- Covers two aileron servos and an airspeed sensor under a drone's left wing. It comes off for service.
- Datum: x outboard from the centre plane, y aft from the aileron hinge line, z up from the chord plane.
- Openings in the wing's underside: x 526 to 691, y -66 to -16, and x 497 to 515, y -49 to -26.
- The wing has a four-digit NACA section, 12.5 % thick, with 2 % camber at 40 % of the chord. At x 492, 608 and 697 its leading edge lies at y -145, -139 and -125, and its chord is 196, 187 and 167 mm; it runs straight in between.
- Servo arms at x 575 and 641 turn about y -34, z 2 and sweep 18.5 mm below that axis. A pushrod runs aft from each to the aileron and stays in place when the cover comes off downward.
- Behind each arm a boot with a 1 mm wall is bonded to the cover at y -18, and shrouds the pushrod to y -6. It is open at the top and rear, and comes off with the cover.
- Posts with 1.7 mm pilots end at z -3.2, at x 530, y -54; x 608, y -30; x 686, y -54.
- Airflow of 28 m/s, rain.
- 60 a year.

The servo arms hang well below the wing, so a flat lid won't do. The cover is a 1 mm sheet that follows the wing's underside, with two streamlined blisters over the arms. Printing in PA12 gives that double curvature without a tool.

Each blister is 23 mm wide and reaches 21 mm below the servo's axis. Inside its 1 mm wall, the arm has 1.5 mm to spare at its lowest. The blister starts as a point at y -64 and grows aft, to keep the drag down.

At the rear the blisters are open, and a slot 12 mm wide leads upward from each opening. The cover can therefore drop away past the pushrods without unhooking them.

The sheet laps the openings by 4 mm or more on most sides. Three bosses reach up to the posts, with 2 mm of nylon under each screw head, and the heads lie about flush or deeper.

The model, in build123d:

```python
"""Wing cover left."""

import math
from collections import namedtuple
from functools import cache
from build123d import *

ADD, CUT, KEEP = Mode.ADD, Mode.SUBTRACT, Mode.INTERSECT
SIDES = (1, -1)  # left, right
SMALL_CLEAR = 2.4
Foil = namedtuple("Foil", "plan thickness camber hinge_z")  # plan rows: x, leading edge, chord
ROOT_X, KINK_X, TIP_X = 208, 608, 912
WING = Foil(((ROOT_X, -159, 219), (KINK_X, -139, 187), (TIP_X, -90, 118)), 0.125, 0.02, 2)
WING_COVER = [(492, -13, 6), (492, -52, 10), (530, -70, 10), (697, -70, 6), (697, -13, 6)]
WING_HORN = 33
BLISTER_ROWS = [(-64, 2, -9, -3), (-60, 6, -14, 2), (-52, 10, -19, 7), (-42, 11.5, -21, 9), (-18, 11, -21, 9)]
COVER_T = 1
COVER_SEAT = -7.2


def block(xs, ys, zs, mode=ADD):
    with Locations(tuple(sum(span) / 2 for span in (xs, ys, zs))):
        Box(*(abs(b - a) for a, b in (xs, ys, zs)), mode=mode)


def post(d, start, end, mode=ADD):
    start, end = Vector(start), Vector(end)
    with Locations(Plane((start + end) / 2, z_dir=end - start)):
        Cylinder(d / 2, (end - start).length, mode=mode)


def bore(d, start, end):
    post(d, start, end, CUT)


def polar(r, degrees, about=(0, 0)):
    return about[0] + r * math.cos(math.radians(degrees)), about[1] + r * math.sin(math.radians(degrees))


def corner_arcs(corners, inset=0):
    """Start, middle and end of each corner (u, v, radius) of a polygon; inset moves them in, if it runs anticlockwise."""
    arcs = []
    for before, (u, v, r), after in zip(corners[-1:] + corners[:-1], corners, corners[1:] + corners[:1]):
        p = Vector(u, v)
        a, b = (p - Vector(before[:2])).normalized(), (Vector(after[:2]) - p).normalized()
        half = math.atan2(a.cross(b).Z, a.dot(b)) / 2
        normals = [Vector(-w.Y, w.X) for w in (a, (a + b).normalized(), b)]
        centre = p - a * r * math.tan(abs(half)) + normals[0] * math.copysign(r, half)
        arcs.append([centre + n * (inset - math.copysign(r, half)) for n in normals])
    return arcs


def outline(corners, inset=0):
    """The face inside a polygon with round corners."""
    arcs, edges = corner_arcs(corners, inset), []
    for arc, following in zip(arcs, arcs[1:] + arcs[:1]):
        if (arc[2] - arc[0]).length > 1e-6:
            edges.append(Edge.make_three_point_arc(*arc))
        edges.append(Edge.make_line(arc[2], following[0]))
    face = Face(Wire(edges))
    return face if face.normal_at().Z > 0 else -face


def faired(rows, count):
    """Rows at even steps, on curves that pass through the given ones and never overshoot them."""
    steps = [math.hypot(b[0] - a[0], max(abs(v - u) for u, v in zip(a[1:4], b[1:4]))) for a, b in zip(rows, rows[1:])]
    rates = [[(v - u) / h for u, v in zip(a, b)] for a, b, h in zip(rows, rows[1:], steps)]
    slopes = [rates[0], *([2 * p * q / (p + q) if p * q > 0 else 0 for p, q in zip(a, b)] for a, b in zip(rates, rates[1:])), rates[-1]]
    out = []
    for i in range(count):
        s, k = i * sum(steps) / (count - 1), 0
        while k < len(steps) - 1 and s > steps[k]:
            s, k = s - steps[k], k + 1
        t, h = s / steps[k], steps[k]
        out.append([(1 + 2 * t) * (1 - t) ** 2 * a + t * (1 - t) ** 2 * h * p + t * t * (3 - 2 * t) * b + t * t * (t - 1) * h * q
                    for a, b, p, q in zip(rows[k], rows[k + 1], slopes[k], slopes[k + 1])])
    return out


def hollowed(rows, wall):
    """The rows (y, half width, bottom, top, ...) of the room inside a wall; where no room is left they are dropped."""
    out = []
    for k, row in enumerate(rows):
        a, b = rows[max(k - 1, 0)], rows[min(k + 1, len(rows) - 1)]
        w, low, high = (wall * math.hypot(1, (b[i] - a[i]) / (b[0] - a[0])) for i in (1, 2, 3))
        if row[1] - w > 2.5 and row[3] - row[2] - low - high > 5:
            out.append((row[0], row[1] - w, row[2] + low, row[3] - high, *row[4:]))
    return out


def oval(y, half, bottom, top, fullness=2.5):
    """A section across y: fullness 2 is an ellipse, more is squarer."""
    points = []
    for k in range(24):
        c, s = polar(1, 15 * k - 90)
        r = (abs(c) ** fullness + abs(s) ** fullness) ** (-1 / fullness)
        points.append((half * r * c, y, (top + bottom) / 2 + (top - bottom) / 2 * r * s))
    return Wire([Edge.make_spline(points, periodic=True, parameters=list(range(25)))])


def streamlined(rows, count, wall=0):
    rows = faired(rows, count)
    return Solid.make_loft([oval(*row) for row in (hollowed(rows, wall) if wall else rows)])


def foil_z(foil, u, chord, side):
    """Height of the upper (1) or lower (-1) face at the share u of the chord: a four-digit NACA section with a blunt edge."""
    half = 5 * foil.thickness * (0.2969 * u ** 0.5 - 0.126 * u - 0.3516 * u ** 2 + 0.2843 * u ** 3 - 0.1036 * u ** 4)
    camber = foil.camber * (1 - ((u - 0.4) / (0.4 if u < 0.4 else 0.6)) ** 2)
    return (camber + side * half) * chord + side * 0.45 * u ** 4


def station(foil, x):
    """x, leading edge and chord there."""
    a, b = foil.plan[:2] if x < foil.plan[1][0] else foil.plan[1:]
    return tuple(u + (v - u) * (x - a[0]) / (b[0] - a[0]) for u, v in zip(a, b))


def face_z(foil, x, y, side):
    _, lead, chord = station(foil, x)
    return foil_z(foil, (y - lead) / chord, chord, side)


def foil_edge(foil, row, side, inset, aft):
    x, lead, chord = row
    points = [Vector(x, lead + inset, 0)]
    for k in range(1, 13):
        u = aft * (k / 12) ** 2
        z = foil_z(foil, u, chord, side)
        inward = Vector(0, (foil_z(foil, u + 1e-5, chord, side) - z) / (1e-5 * chord), -1).normalized() * side
        points.append(Vector(x, lead + u * chord, z) + inward * inset)
    ends = [Vector(0, 0, side * abs(points[1].Z)), (points[-1] - points[-2]) * 1.04]
    return Edge.make_spline(points, ends, parameters=list(range(13)), scale=False)


def foil_wire(foil, row, inset=0, side=0, skirt=0):
    """A whole section, or its upper or lower half with a skirt past the chord plane. Inner sections stop short of the trailing edge."""
    aft = 0.86 if inset > 0 or side else 1
    if not side:
        upper, lower = (foil_edge(foil, row, s, inset, aft) for s in SIDES)
        return Wire([upper, Edge.make_line(upper @ 1, lower @ 1), lower])
    edge = foil_edge(foil, row, side, inset, aft)
    nose, tail = edge @ 0, edge @ 1
    path = [tail, Vector(tail.X, tail.Y, -side * skirt), *([nose + Vector(0, -0.06 * skirt, -side * skirt)] if skirt else []), nose]
    return Wire([edge, *(Edge.make_line(a, b) for a, b in zip(path, path[1:]))])


@cache
def panel(foil, xs, inset=0, side=0, skirt=0):
    """The wing or a fin between two stations."""
    stations = [xs[0], *(x for x, _, _ in foil.plan[1:2] if xs[0] < x < xs[1]), xs[1]]
    return Solid.make_loft([foil_wire(foil, station(foil, x), inset, side, skirt) for x in stations], ruled=True)


def cover_screws(cut, horn):
    return [(cut - horn - 45, -54), (cut, -30), (cut + horn + 45, -54)]


def servo_cover(foil, corners, cut, horn):
    xs = (corners[0][0] - 2, corners[-1][0] + 2)
    with BuildPart() as blisters:
        with Locations(*[(cut + s * horn, 0, foil.hinge_z) for s in SIDES]):
            add(streamlined(BLISTER_ROWS, 9))
        split(bisect_by=Plane.XY.offset(foil.hinge_z - 4), keep=Keep.BOTTOM)
    with BuildPart() as rooms:
        with Locations(*[(cut + s * horn, 0, foil.hinge_z) for s in SIDES]):
            add(streamlined([*BLISTER_ROWS[:-1], (BLISTER_ROWS[-1][0] + 0.1, *BLISTER_ROWS[-1][1:])], 9, COVER_T))
    with BuildPart() as cover:
        with BuildSketch():
            add(outline(corners))
        extrude(amount=-30)
        add(panel(foil, xs, -COVER_T - 0.1), mode=KEEP)
        add(blisters.part)
        add(panel(foil, xs, -0.1), mode=CUT)
        add(rooms.part, mode=CUT)
        for s in SIDES:
            block((cut + s * horn - 6, cut + s * horn + 6), (BLISTER_ROWS[-1][0] - 1, 0), (foil.hinge_z - 12, 0), CUT)  # it lifts off past the pushrods
        for x, y in cover_screws(cut, horn):
            post(7, (x, y, min(face_z(foil, x, y, -1) - 0.6, foil.hinge_z + COVER_SEAT)), (x, y, foil.hinge_z + COVER_SEAT + 2))
            bore(SMALL_CLEAR, (x, y, -20), (x, y, 5))
            bore(4.6, (x, y, -20), (x, y, foil.hinge_z + COVER_SEAT))
    return cover.part


@cache
def make_wing_cover_left():
    return servo_cover(WING, WING_COVER, KINK_X, WING_HORN)


result = make_wing_cover_left()
```
